A small coloured mark beside the belly of a toy robot, on its left.

- Datum, seen from the front: x outward from the toy's middle, z up from the floor; depth is forward of the shoulder axis.
- It fills a field with corners at (26, 125.8), (37, 128.2), (36.5, 134.5) and (24, 133). The outer two are rounded by 2.8 mm.
- A border on the chest, 0.6 mm high, runs along the field's top, bottom and outer edges, 0.25 mm outside it. At the inner edge the belly stands in its place.
- The chest's curved surface falls from about 66 mm deep at the inner edge to 57 mm at the outer one.
- The belly's round rim cuts into the inner edge: centre (0, 121.5), radius 26.5 mm at depth 72, widening 7 degrees toward the chest.
- The chest has a 2.5 mm hole at (31.5, 130.3), running front to back.
- Handled by children; no paint.
- Yearly need: 100,000.

Colour without paint means a separate moulding, here in ABS so that it cements to the chest. The back follows the chest with a 0.06 mm gap for cement, and the front lies 1.3 mm above the chest. That puts it 0.7 mm proud of the border, so the mark stands out while the border guards its edge.

The outline leaves 0.14 mm to the border at the outer edge, and with the draft this grows to 0.3 mm beside the belly. The inner edge is cut to the belly's rim with 0.1 mm of room, since the field's inner corners would otherwise run into it.

A single 2.4 mm peg places the panel in its 2.5 mm hole, and the border stops it from turning. The peg points straight back and the sides have 1 degree of draft toward the front. Only the inner edge leans the other way, by the rim's 7 degrees, so the back half of the mould forms it, and the mould needs no slide.

The part in build123d (millimetres):

```python
"""Left side panel."""

import math
from bisect import bisect
from functools import cache
from itertools import accumulate
from build123d import *

DRAFT = 1.0  # degrees, on the panel's sides
SEAT = 0.1  # seats and cemented pegs
CEMENT = 0.06  # gap under a cemented panel
TRIM = 1.3  # height of the panel's front above the chest
PEG_D = 2.4  # locates a panel
CHEST_ROWS = [(112, 48, 62, 2.6, 22, 3), (119, 51, 67, 2.6, 23, 3), (127, 52, 70, 2.6, 24, 3), (137, 52, 71.5, 2.6, 24, 3), (146, 51, 69, 2.5, 24, 3), (154, 49, 62.5, 2.4, 24, 3),
              (162, 47, 52, 2.3, 23.5, 3), (167.5, 45, 41, 2.2, 22.5, 3), (171, 44, 32, 2.2, 21.5, 3)]
BELLY_RIM_R, BELLY_RIM_Z, BELLY_RIM_DEPTH = 26.5, 121.5, 72
MARK = [(26, 125.8), (37, 128.2, 2.8), (36.5, 134.5, 2.8), (24, 133)]
MARK_PEG = (31.5, 130.3)
FRONT = Plane.XZ
PAST = 1.0  # half bodies run this far past their seam
SUBTRACT, INTERSECT = Mode.SUBTRACT, Mode.INTERSECT


def slope(degrees):
    return math.tan(math.radians(degrees))


def outline(points, grow=0.0):
    """The closed wire through corners (u, v) or (u, v, radius), moved outward by grow."""
    corners = [Vector(p[0], p[1]) for p in points]
    sense = math.copysign(1, sum(a.cross(b).Z for a, b in zip(corners, corners[1:] + corners[:1])))
    runs = []
    for k, corner in enumerate(corners):
        come, go = (corner - corners[k - 1]).normalized(), (corners[(k + 1) % len(corners)] - corner).normalized()
        bend = math.atan2(come.cross(go).Z, come.dot(go))
        corner += Vector(come.Y + go.Y, -come.X - go.X) * (sense * grow / (1 + come.dot(go)))
        radius = points[k][2] if len(points[k]) > 2 else 0
        if radius:
            radius = max(radius + grow * sense * math.copysign(1, bend), 0.2)
            lead = radius * math.tan(abs(bend) / 2)
            runs.append([corner - come * lead, corner + (go - come).normalized() * (radius / math.cos(bend / 2) - radius), corner + go * lead])
        else:
            runs.append([corner])
    edges = []
    for run, following in zip(runs, runs[1:] + runs[:1]):
        edges += [Edge.make_three_point_arc(*run)] if len(run) == 3 else []
        edges.append(Edge.make_line(run[-1], following[0]))
    return Wire(edges)


def prism(plane, points, start, end, draft=0.0, grow=0.0):
    """An outline drawn on plane and extruded from start to end; it narrows toward end by the draft."""
    first = plane.offset(start) * outline(points, grow)
    if not draft:
        return Solid.extrude(Face(first), plane.z_dir * (end - start))
    return Solid.make_loft([first, plane.offset(end) * outline(points, grow - abs(end - start) * slope(draft))], ruled=True)


def rod(plane, at, d, start, end, draft=0.0):
    """A round of diameter d at start, normal to plane; it narrows toward end by the draft."""
    base, length = axis_plane(plane, at, start, end), abs(end - start)
    return Solid.make_cone(d / 2, d / 2 - length * slope(draft), length, base) if draft else Solid.make_cylinder(d / 2, length, base)


def axis_plane(plane, at, start, end):
    return Plane(plane.from_local_coords((*at, start)), plane.x_dir * 0.8 + plane.y_dir * 0.6, plane.z_dir * math.copysign(1, end - start))


def through(rows, count=240):
    """Many rows on curves that pass through the given ones and never overshoot them."""
    steps = [math.hypot(b[0] - a[0], max(abs(v - u) for u, v in zip(a[1:4], b[1:4]))) for a, b in zip(rows, rows[1:])]
    rates = [[(v - u) / h for u, v in zip(a, b)] for a, b, h in zip(rows, rows[1:], steps)]
    slopes = [rates[0], *([2 * p * q / (p + q) if p * q > 0 else 0 for p, q in zip(a, b)] for a, b in zip(rates, rates[1:])), rates[-1]]
    marks, out = [0, *accumulate(steps)], []
    for i in range(count):
        s = marks[-1] * i / (count - 1)
        k = min(bisect(marks, s) - 1, len(steps) - 1)
        t, h = (s - marks[k]) / steps[k], steps[k]
        out.append([(1 + 2 * t) * (1 - t) ** 2 * a + t * (1 - t) ** 2 * h * p + t * t * (3 - 2 * t) * b + t * t * (t - 1) * h * q for a, b, p, q in zip(rows[k], rows[k + 1], slopes[k], slopes[k + 1])])
    return out


def inset_rows(rows, inset):
    """The rows of a body whose surface lies inset inside that of the given rows."""
    curves = []
    for column, outward in ((1, -1), (2, 1), (3, 1)):
        curve = []
        for k, row in enumerate(rows):
            a, b = rows[max(k - 1, 0)], rows[min(k + 1, len(rows) - 1)]
            along = Vector(b[0] - a[0], b[column] - a[column]).normalized()
            point = row[0] + inset * outward * along.Y, row[column] - inset * outward * along.X
            curve += [point] if not curve or point[0] > curve[-1][0] else []
        curves.append(curve)
    curves.append([(row[0], row[4]) for row in rows])

    def read(curve, s):
        k = min(max(bisect(curve, (s,)), 1), len(curve) - 1)
        (s0, v0), (s1, v1) = curve[k - 1], curve[k]
        return v0 + (v1 - v0) * (s - s0) / (s1 - s0)

    first, last = max(c[0][0] for c in curves[:3]), min(c[-1][0] for c in curves[:3])
    places = [first + (last - first) * (1 - math.cos(math.pi * k / 200)) / 2 for k in range(201)]
    return [(s, *(read(curve, s) for curve in curves)) for s in places]


def half_section(s, a0, a1, depth, fullness, lean):
    """Half a superellipse from a0 to a1 that leans in from the seam, for draft."""
    mid, half, high = (a0 + a1) / 2, (a1 - a0) / 2, depth + PAST
    lean = min(lean * high, 0.5 * half)
    angles = [math.pi * k / 200 for k in range(201)]
    rises = [0, *(math.sin(t) ** (2 / fullness) for t in angles[1:-1]), 0]
    fine = [Vector(s, mid + (half - lean * r) * math.copysign(abs(math.cos(t)) ** (2 / fullness), math.cos(t)), high * r - PAST) for t, r in zip(angles, rises)]
    run = [0, *accumulate((b - a).length for a, b in zip(fine, fine[1:]))]
    spots = [(bisect(run, length := run[-1] * k / 12) - 1, length) for k in range(1, 12)]
    points = [fine[0], *(fine[i] + (fine[i + 1] - fine[i]) * ((length - run[i]) / (run[i + 1] - run[i])) for i, length in spots), fine[-1]]
    ends = [Vector(0, -lean, way * high).normalized() * (run[-1] / 12) for way in (1, -1)]
    return Wire([Edge.make_spline(points, ends, parameters=list(range(13)), scale=False), Edge.make_line(fine[-1], fine[0])])


def half_body(rows, plane, inset=0.0, sections=16):
    """A smooth half body through rows (along, from, to, depth, fullness), in the plane's x, y and z; its seam is the plane."""
    rows = through(inset_rows(through(rows), inset), sections)
    near = [(rows[max(k - 1, 0)], rows[min(k + 1, len(rows) - 1)]) for k in range(len(rows))]
    steep = [min(math.hypot(1, max(abs(b[1] - a[1]), abs(b[2] - a[2])) / (b[0] - a[0])), 4) for a, b in near]
    return Solid.make_loft([plane * half_section(*row, slope(1.2) * k) for row, k in zip(rows, steep)])


def upright_body(rows, side, inset, sections=16):
    """The front (side 1) or back (side -1) of a head or torso table."""
    rows = [(z, -half, half, *(rest[:2] if side > 0 else rest[2:])) for z, half, *rest in rows]
    return half_body(rows, Plane((0, 0, 0), (0, 0, 1), (0, -side, 0)), inset, sections)


@cache
def chest_swell(side, inset=0.0):
    return upright_body(CHEST_ROWS, side, inset, 12)


def belly_rim(grow=0.0):
    return rod(FRONT, (0, BELLY_RIM_Z), 2 * (BELLY_RIM_R + grow + (BELLY_RIM_DEPTH - 20) * slope(7)), 20, 85, 7)


@cache
def make_left_side_panel():
    with BuildPart() as mark:
        add(prism(FRONT, MARK, 52, 80, DRAFT, 0.2))
        add([chest_swell(1, -CEMENT), belly_rim(SEAT)], mode=SUBTRACT)
        add(rod(FRONT, MARK_PEG, PEG_D, 66, 60.5))
        add(chest_swell(1, -TRIM), mode=INTERSECT)
    return mark.part


result = make_left_side_panel()
```
